Please design the floor and two long sides of an electrical box, the carrier for everything else. Measure x from one end, y from the middle, z up from the underside.

- End walls: outer faces at x 0 and 490, fitting 307 between the sides. Cover: rests at z 136.5, lips 313 apart inside, two optional M4 screws at x 276, y ±146.
- Near side (x, z): conduit 28.2 at 85, 78; hub 33.7 at 330, 51; stud 7.8 at 414, 87; M5 bolt at 395, 30. Far side: journal 11.7 at 330, 51.
- Floor: plug block 54 x 146 at x 440, four M4 screws ±20, ±81 from its middle; M6 pin at 479, -24; a 3 mm hook sweeping y 8 to 60.3 at x 482.8; terminal bars at x 220 and 360, M6 screws from below at y -90, from above at y 90.

The unit weighs 13.5 kg; its handle gets 150 N. Indoors, 2,000 a year.

Floor and sides are one U folded from 1.5 mm DC01, 310 wide outside, so the long corners need no weld and the earth path is unbroken. It is laser cut, bent to an inside radius of 1.5 and powder coated after welding. The running holes, the clinch-nut holes and the floor under the bar at y 90, which is the earth bar, are masked: a coat of about 0.07 a face would take up half the running clearance and insulate the bar from the box. At 2,000 a year a blanking die would not pay, and the laser cuts all these holes in one setting.

The 310 width leaves 1.5 beside each cover lip. For the optional cover screws, an 18 mm tab at the top of each side is bent inward, with 2 mm reliefs and a 5.4 hole for an M4 clinch nut.

Running holes are cut to 34 and 12, which gives the hub and journal 0.3 of clearance. The plug opening is 55 x 147, 0.5 clear all round. The hook's slot is 5 wide, 1 mm clear on each face, and starts at y 7. Bar holes are 6.6 on the near side for screws and 8.7 on the far side for M6 clinch nuts. There is also a 3 mm hole in the near side.

The model, in FreeCAD:

```python
"""Body."""

import FreeCAD as App
import Part
from FreeCAD import Vector

SHEET, STRAP, PLATE = 1.5, 2.5, 3  # steel thicknesses
RELIEF = 2  # width of a bend relief
CLEAR = {4: 4.5, 5: 5.5, 6: 6.6}  # clearance holes
CLINCH = {4: (5.4, 7.9, 2), 6: (8.7, 11, 4)}  # shank, body, height
BOX_L, BOX_W, BOX_H = 490, 310, 138
WALL_H = BOX_H - SHEET
WALL_HOLE_D, WALL_HOLE_AT = 3, (264, 114)
CONDUIT_D, CONDUIT_AT = 28.2, (85, 78)  # the knockout size for conduit of trade size 3/4
LIP = 17
COVER_SCREW_X = 276
COVER_SCREW_Y = 146
SCREW_TAB_W = 18
YOKE_X, AXIS_Z = 330, 51
HUB_D = 34
PLAY = 0.2
THRUST_T = 1.5
LEVER_IN = STRAP + 2 * THRUST_T + PLAY  # from a wall's outside to the levers behind it
HOOK_SLOT_W, HOOK_SLOT_FROM, HOOK_SLOT_TO = 5, 8, 62
CRANK_IN = LEVER_IN + PLATE / 2
TRUNNION_D = 12
STUD_AT, ANCHOR_AT, STUD_D = (414, 87), (395, 30), 8
STAB_X = 440
BLOCK_L = 54
BLOCK_W = 146
STAB_SCREWS = [(x, y) for x in (-20, 20) for y in (-81, 81)]
PIN_IN = 11
PIN_Y = -24
BAR_X = 290
BAR_Y = 90
BAR_PITCH = 140


def bent(outside, inside, t, x, length):
    """Sheet t thick from x along X, by the (y, z) corners of its section; the inside radius is one thickness."""
    points = [Vector(x, y, z) for y, z in outside + inside[::-1]]
    sheet = Part.Face(Part.makePolygon(points + points[:1])).extrude(Vector(length, 0, 0))
    for corners, r in ((outside[1:-1], 2 * t), (inside[1:-1], t)):
        middles = [Vector(x + length / 2, y, z) for y, z in corners]
        edges = [e for e in sheet.Edges if any(e.CenterOfMass.distanceToPoint(m) < 0.001 for m in middles)]
        sheet = sheet.makeFillet(r, edges)
    return sheet


side, foot = BOX_W / 2, WALL_H - 2 * SHEET - RELIEF
inner = side - SHEET
body = bent(
    [(-side, WALL_H), (-side, 0), (side, 0), (side, WALL_H)],
    [(-inner, WALL_H), (-inner, SHEET), (inner, SHEET), (inner, WALL_H)],
    SHEET, 0, BOX_L)

# tabs for the two cover screws that a fitter may add
notch_w = SCREW_TAB_W + 2 * RELIEF
body = body.cut(Part.makeBox(notch_w, BOX_W, LIP, Vector(COVER_SCREW_X - notch_w / 2, -side, foot)))
tab_end = COVER_SCREW_Y - SCREW_TAB_W / 2
tab = bent(
    [(side, foot), (side, WALL_H), (tab_end, WALL_H)],
    [(inner, foot), (inner, WALL_H - SHEET), (tab_end, WALL_H - SHEET)],
    SHEET, COVER_SCREW_X - SCREW_TAB_W / 2, SCREW_TAB_W)
body = body.multiFuse([tab, tab.mirror(Vector(0, 0, 0), Vector(0, 1, 0))]).removeSplitter()

cuts = []
for y in (COVER_SCREW_Y, -COVER_SCREW_Y):
    cuts.append(Part.makeCylinder(CLINCH[4][0] / 2, SHEET, Vector(COVER_SCREW_X, y, WALL_H - SHEET)))

# near wall
for (x, z), d in ((CONDUIT_AT, CONDUIT_D), (WALL_HOLE_AT, WALL_HOLE_D), ((YOKE_X, AXIS_Z), HUB_D), (STUD_AT, STUD_D), (ANCHOR_AT, CLEAR[5])):
    cuts.append(Part.makeCylinder(d / 2, BOX_W, Vector(x, 0, z), Vector(0, -1, 0)))

# far wall
cuts.append(Part.makeCylinder(TRUNNION_D / 2, BOX_W, Vector(YOKE_X, 0, AXIS_Z), Vector(0, 1, 0)))

# floor
block = Part.makeBox(BLOCK_L + 1, BLOCK_W + 1, SHEET, Vector(STAB_X - (BLOCK_L + 1) / 2, -(BLOCK_W + 1) / 2, 0))
cuts.append(block.makeFillet(2, [e for e in block.Edges if e.BoundBox.ZLength > SHEET / 2]))
cuts.append(Part.makeBox(
    HOOK_SLOT_W, HOOK_SLOT_TO - HOOK_SLOT_FROM + 1, SHEET,
    Vector(BOX_L - CRANK_IN - HOOK_SLOT_W / 2, HOOK_SLOT_FROM - 1, 0)))
floor_holes = [(STAB_X + x, y, CLINCH[4][0]) for x, y in STAB_SCREWS]
floor_holes.append((BOX_L - PIN_IN, PIN_Y, CLEAR[6]))
for y, d in ((-BAR_Y, CLEAR[6]), (BAR_Y, CLINCH[6][0])):
    floor_holes += [(BAR_X - BAR_PITCH / 2, y, d), (BAR_X + BAR_PITCH / 2, y, d)]
for x, y, d in floor_holes:
    cuts.append(Part.makeCylinder(d / 2, SHEET, Vector(x, y, 0)))

result = body.cut(cuts).removeSplitter()
Part.show(result)
```
